The power contacts on top of an exchangeable robot battery must stay dry when it is screwed up into its pocket. The battery's top is 154.2 x 77.2 mm with three corners of 3.1 mm radius and one of 15.1; a rebate round its edge is 2.7 mm wide and lies 1.3 mm below the pocket's flat ceiling once the battery is home. The battery is changed daily by hand in rain and dust, and 200 seals are needed a year.

Hand screws close this joint, so the seal must compress easily and recover after each change. Closed-cell EPDM foam, 2 mm thick, is squeezed to 1.3 mm, about a third.

The ring follows the lid's edge, 154.2 x 77.2 mm outside, with the same one large corner. Sealing at the edge keeps the whole top dry, contacts included. It is 2.6 mm wide, which leaves 0.1 mm to the rebate's step, so the step locates it while it is stuck down.

It is laser-cut from sheet in one piece. A strip laid round the lid would have a butt joint, and that would be the first place to leak after many battery changes.

The part in CadQuery (millimetres):

```python
"""Battery gasket. Stuck round the lid; against the pocket's ceiling it keeps water from the contacts."""

import cadquery as cq

GASKET_W = 2.6
THIN_GASKET_T = 2
POCKET = (156, 79)
POCKET_KEY_R = 16
BATTERY_PLAY = 0.6


def pocket_plate(inset):
    """A plate of the pocket's outline with its edge moved in."""
    return (
        cq.Workplane("XY")
        .rect(POCKET[0] - 2 * inset, POCKET[1] - 2 * inset)
        .extrude(THIN_GASKET_T)
        .edges("|Z and (<X or <Y)")
        .fillet(4 - inset)
        .edges("|Z and >X and >Y")
        .fillet(POCKET_KEY_R - inset)
    )


result = pocket_plate(BATTERY_PLAY + 0.3).cut(pocket_plate(BATTERY_PLAY + 0.3 + GASKET_W))
```
